- Seals the lid of an outdoor electrical box against water jets and dust (IP65), for years at -30 to 70 °C.
- Lies in a groove in the lid. The groove's centre line is a rectangle of 241.4 x 341.4 mm with 5.7 mm corner radii.
- Groove: 4.1 mm wide at the floor, 4.3 mm at the mouth, 4.5 mm deep on the inner side.
- A rounded tongue, 1.8 mm wide, enters centrally and stops 3.1 mm from the floor.
- Two hinges and two latches can spare 50 N each to press it.
- Must stay in the groove when the lid hangs open.

The gap is fixed at 3.1 mm, so the cord's thickness sets the squeeze. A 5 mm round cord gives 1.9 / 5 = 38%, which leaves something in hand where the lid bows.

A solid cord of that size has no room: its section is 19.6 mm², and the groove holds about 17 mm² with the tongue in it. Closed-cell silicone sponge shrinks in volume, and it stays springy in the cold. At 50 kPa over about 3.5 mm of width, the 1,156 mm run pushes back with 200 N, which uses the whole allowance.

The cord is 0.9 mm wider than the groove floor, so it grips the walls and needs no glue. It is moulded as an endless ring, because a butt joint would be the first place to leak. The mould parts beside the sealing faces, which keeps flash off them.

The part in CadQuery (millimetres):

```python
"""Gasket. An endless sponge cord, drawn free"""

import cadquery as cq

WIDTH = 250
HEIGHT = 350
CORNER = 10
SEAL_INSET = 4.3
CORD = 5

x = WIDTH / 2 - SEAL_INSET
y = HEIGHT / 2 - SEAL_INSET
r = CORNER - SEAL_INSET

run = (
    cq.Workplane("XY")
    .moveTo(-x + r, -y)
    .lineTo(x - r, -y)
    .tangentArcPoint((r, r))
    .lineTo(x, y - r)
    .tangentArcPoint((-r, r))
    .lineTo(-x + r, y)
    .tangentArcPoint((-r, -r))
    .lineTo(-x, -y + r)
    .tangentArcPoint((r, -r))
    .close()
)
gasket = cq.Workplane("YZ", origin=(-x + r, -y, 0)).circle(CORD / 2).sweep(run)

result = gasket
```
